The foot of a wearable support strut swivels on the hip. We need the ball that ends the strut.

Measure from the ball's centre, along the strut.

- It turns in a plastic seat of 14.0 mm spherical diameter.
- A metal ring keeps it in. The ring's opening is 12.3 mm wide at 3.8 mm up, then flares as a cone, 36 degrees from the axis, to 17.7 mm wide at 7.5 mm up. The ring's top is 20 mm across.
- The strut must tilt 36 degrees every way, and stop there by lying flat on that cone.
- The strut's rod is 9.9 mm thick. Its end face is 16 mm up and has an M5 thread 11.5 mm deep, with a 5.2 mm relief in the first 1.5 mm.
- Load: 80 N onto the seat, with up to 30 N of it across the strut.
- Sweat and dust, no grease.
- 480 a year.

The neck's size follows from the ring. At 36 degrees of tilt, a 5.5 mm neck lies along the cone's whole flank, so it stops on a line and not on an edge. The cone's rim touches the neck 11.3 mm from the centre. I keep the neck straight to 11.5 mm and only then widen it to the 8 mm collar that seats on the rod.

Across the strut, 30 N at 11.5 mm gives 0.35 N m, or about 21 MPa in the neck. Steel makes light of that, and 42CrMo4 leaves room for knocks. Nickel plating keeps sweat off and gives the plastic a smooth partner.

The ball is 13.9 mm, for 0.1 mm of play in the seat and 0.8 mm of overlap under the ring. It is turned from both ends. The M5 thread is 10 mm long, so it cannot bottom, and two flats 7 mm apart take a spanner.

The part in FreeCAD (millimetres):

```python
"""Ball stud."""

import FreeCAD as App
import Part
from FreeCAD import Vector

LEFT, RIGHT = -1, 1
SIDES = (LEFT, RIGHT)
FOOT_STUD = dict(ball=13.9, neck=5.5, fillet=0.8, neck_top=11.5, shoulder=16)
COLLAR_D, COLLAR_H, COLLAR_FLATS = 8, 3, 7
STUD_THREAD = 10
LEAD_IN = 0.5


def rims(piece, diameter):
    """The circular edges of one diameter."""
    return [e for e in piece.Edges
            if not e.Degenerated and isinstance(e.Curve, Part.Circle)
            and abs(2 * e.Curve.Radius - diameter) < 0.001]


size = FOOT_STUD
neck_top, shoulder = size["neck_top"], size["shoulder"]

collar = shoulder - COLLAR_H
top = shoulder + STUD_THREAD
profile = [(0, 0), (size["neck"] / 2, 0), (size["neck"] / 2, neck_top), (COLLAR_D / 2, collar),
           (COLLAR_D / 2, shoulder), (5 / 2, shoulder), (5 / 2, top - LEAD_IN),
           (5 / 2 - LEAD_IN, top), (0, top), (0, 0)]
shank = Part.Face(Part.makePolygon([Vector(x, 0, z) for x, z in profile]))
shank = shank.revolve(Vector(0, 0, 0), Vector(0, 0, 1), 360)

stud = Part.makeSphere(size["ball"] / 2).fuse(shank).removeSplitter()
neck_rim = min(rims(stud, size["neck"]), key=lambda e: e.CenterOfMass.z)
stud = stud.makeFillet(size["fillet"], [neck_rim])

for s in SIDES:
    y = s * (COLLAR_FLATS + COLLAR_D) / 2
    stud = stud.cut(Part.makeBox(COLLAR_D, COLLAR_D, shoulder - neck_top,
                                 Vector(-COLLAR_D / 2, y - COLLAR_D / 2, neck_top)))  # spanner flats

result = stud
Part.show(result)
```
